Sixty of these a year hang the hammer bar of a facade robot from its two beams, letting the bar be set up to 25 degrees either way, with a stop at each end, and then clamped. From the axis of the bar's 10 mm carrier tube, with y toward the wall and z up, the M6 pivot bolt is at (-19, 63); the beam's end is lapped 4 mm deep there, with a straight shoulder 10 mm from the pivot, and the beam leans 18 degrees away from the wall as it rises. On the inner side a bearing housing with a 15.96 mm spigot sits at (-17, 36), with M3 screws 14.5 mm above and below, and a tube anchor has an M3 thread at (8.1, 8.1); a 50 N knock on the bar's end puts about 122 N on the tube's hole.

Stops and pivot can share one edge. The top of the plate is an arc of 9.8 mm radius round the pivot, which lets the beam's shoulder pass. At each end it runs into a straight flank, and the two flanks are set 47.2 degrees apart. When a corner of the shoulder, 8 mm off the beam's middle, meets a flank, the bar has swung its 25 degrees. The shoulder stands 10 mm from the pivot; an arc of that radius would leave it no clearance, and a laser edge only 0.1 mm full could jam the bar or stop it short. So the arc and both flanks lie 9.8 mm from the pivot. With the flanks a full 50 degrees apart, the stops would then catch 1.4 degrees late, so each flank is turned in by that much. An edge 0.1 mm full moves a stop by only 0.7 degrees.

The beam's lap fixes the thickness at 4 mm, so the plate fills it and the M6 bolt clamps the two flat together. The pivot hole is 6.1 mm. Below it come a 16 mm pilot for the housing, two tapped M3 holes, the tube's 10.1 mm hole and a 3.4 mm hole for the anchor's screw.

At the pivot the knock gives 122 N x 63 mm = 7.7 N m in the plane of the plate. Across some 30 mm of width that is only about 13 MPa, so 6061 will do. It is cut by laser, drilled in a jig and anodised.

The model, in build123d:

```python
"""Hanger plate. The origin is on the carrier tube's axis; x points to the wall and y up (the brief's y and z), and z runs through the thickness."""

import math
from build123d import *

BODY_TILT = 8
BEAM_ANGLE = 26  # between the beams and the body
BAR_SWING = 25  # each way; with all four wheels on the wall the bar is set to 22
CLEAR = {2.5: 2.9, 3: 3.4, 4: 4.5, 5: 5.5, 6: 6.6}
SLIP = 0.1  # a drilled hole over the tube or bar that slides into it
LEAD_IN = 0.3
EYE_SHOULDER = 10
STOP_EDGE = EYE_SHOULDER - 0.2  # the arc and flanks clear the shoulder, even if the laser leaves them 0.1 full
STOP_TURN = 1.4  # turns each flank in, so that the shoulder's corner still meets it at the end of the swing
EYE_BUSH = (6, 8, 10)
BAR_HINGE, STRIKER = (-19, 63), (-17, 36)
PLATE_T = 4
PLATE_BACK = 14
PLATE_LOW = -11
PLATE_CORNER = 4
PLATE_HOLE = 16
TUBE_D = 10
HOUSING_SCREW = 14.5
ANCHOR_EAR = 11.5
ANCHOR_ON_PLATE = 45
X, Y, Z = Vector(1, 0, 0), Vector(0, 1, 0), Vector(0, 0, 1)
SIDES = (-1, 1)
UP = (Align.CENTER, Align.CENTER, Align.MIN)


def polar(radius, degrees):
    return Vector(radius * math.cos(math.radians(degrees)), radius * math.sin(math.radians(degrees)))


def at(frame, point, z=Z, x=None, y=None):
    """A place in a frame: its origin, its z axis, and its x or y axis."""
    across = x if x is not None else y.cross(z) if y is not None else (Y if abs(z.X) > 0.9 else X - z * z.X)
    return frame * Location(Plane(point, across, z))


def bore(point, way, d, depth, cone=False):
    """Cuts a hole from a point along a way; a blind drilled one ends in the drill's point."""
    with Locations(at(Location(), point, way)):
        Cylinder(d / 2, depth, align=UP, mode=Mode.SUBTRACT)
    if cone:
        with Locations(at(Location(), Vector(point) + way * depth, way)):
            Cone(d / 2, 0, 0.3 * d, align=UP, mode=Mode.SUBTRACT)


def countersink(point, way, d, width):
    """A 90 degree lead-in at the mouth of a hole."""
    with Locations(at(Location(), point, way)):
        Cone(d / 2 + width, 0, d / 2 + width, align=UP, mode=Mode.SUBTRACT)


BEAM_LEAN = BEAM_ANGLE - BODY_TILT


def stop_flanks(centre, normals, reach):
    """The lines that meet an eye's shoulder at both ends of its swing, as corners of an outline, anticlockwise."""
    first, last = normals
    return [Vector(centre) + polar(STOP_EDGE, first) + polar(reach[0], first - 90), Vector(centre) + polar(STOP_EDGE, first),
            Vector(centre) + polar(STOP_EDGE, last), Vector(centre) + polar(STOP_EDGE, last) + polar(reach[1], last + 90)]


PLATE_ANCHOR_HOLE = polar(ANCHOR_EAR, ANCHOR_ON_PLATE)
PLATE_THREADS = [(STRIKER[0], STRIKER[1] + s * HOUSING_SCREW) for s in SIDES]


def bar_plate(outline, pilot=PLATE_HOLE, threads=PLATE_THREADS):
    """A plate of the bar, with the holes for the carrier tube and its anchor, and the pilot for a bearing's housing or the motor."""
    with BuildPart() as plate:
        extrude(outline, amount=PLATE_T, dir=Z)
        for (x, y), d in (((0, 0), TUBE_D + SLIP), (STRIKER, pilot)):
            bore((x, y, 0), Z, d, PLATE_T)
            countersink((x, y, PLATE_T), -Z, d, LEAD_IN)
        with Locations(PLATE_ANCHOR_HOLE):
            Hole(CLEAR[3] / 2)
        with Locations(*threads):
            Hole(1.5)
    return plate.part


a, b, c, d = stop_flanks(BAR_HINGE, (90 + BEAM_LEAN - BAR_SWING + STOP_TURN, 90 + BEAM_LEAN + BAR_SWING - STOP_TURN), (10, 9))
with BuildSketch() as outline:
    with BuildLine():
        Polyline(c, d, (d.X, STRIKER[1] - 10), (-10, PLATE_LOW), (PLATE_BACK, PLATE_LOW), (PLATE_BACK, STRIKER[1]), a, b)
        RadiusArc(b, c, -STOP_EDGE)
    make_face()
    fillet([v for v in outline.vertices() if v.Y < STRIKER[1] + 1], PLATE_CORNER)
    with Locations(BAR_HINGE):
        Circle((EYE_BUSH[0] + SLIP) / 2, mode=Mode.SUBTRACT)

result = bar_plate(outline.sketch)
```
